A small underwater vehicle is trimmed in steps with loose weights, each of which should pull down with at least 1.7 N in sea water and come off with ordinary tools. The weight stands on a 12.7 mm plastic panel and is held from below by two M5 x 20 screws, 22 mm apart along the vehicle. With its seat's centre as datum, an 89 mm tube runs lengthwise above, its axis 52.3 mm up and 50 mm to one side; the next weight's centre is 46 mm along, and the face of the tube's saddle is 23 mm the other way. One weight sits instead in a float's pocket, 29 mm wide and 27 mm deep. The yearly need is 600.

Lead would be smaller, but it is soft, poisonous to handle and poor at holding a thread. There is room for stainless steel 316, which lasts in the sea; the finished block is blackened.

A length of 25 mm square bar needs only a saw cut. At 44 mm long it leaves 2 mm to the next block and 1 mm to the saddle, and its upper corner clears the tube by about 2 mm. The block is about 27 cm³, so it weighs 27 × (8.0 − 1.03) = 190 g in sea water, or 1.85 N.

Two M5 threads, 9 mm deep, enter from below. The screws reach 20 − 12.7 = 7.3 mm into them, so they do not bottom. The block is symmetrical, so it cannot be fitted the wrong way round.

The model, in CadQuery:

```python
"""Ballast."""

import cadquery as cq

PITCH = {2: 0.4, 2.5: 0.45, 3: 0.5, 4: 0.7, 5: 0.8, 10: 1.5}
SIDES = (1, -1)  # toward the block's two ends
BALLAST = (25, 44, 25)
BALLAST_SCREW_Y = 11
BALLAST_THREAD = 9


def drill_depth(size, thread):
    """How deep the tap drill's full diameter goes under a blind thread."""
    return thread + 2.5 * PITCH[size]


def tapped(body, face, points, size, thread):
    """Blind threads over their tap drill's hole."""
    return (
        body.faces(face)
        .workplane(origin=(0, 0, 0))
        .pushPoints(points)
        .hole(size, thread)
        .faces(face)
        .workplane(origin=(0, 0, 0))
        .pushPoints(points)
        .hole(size - PITCH[size], drill_depth(size, thread))
    )


BALLAST_THREADS = [(0, s * BALLAST_SCREW_Y) for s in SIDES]

ballast = cq.Workplane("XY").box(*BALLAST, centered=(True, True, False))
ballast = tapped(ballast, "<Z", BALLAST_THREADS, 5, BALLAST_THREAD)

result = ballast
```
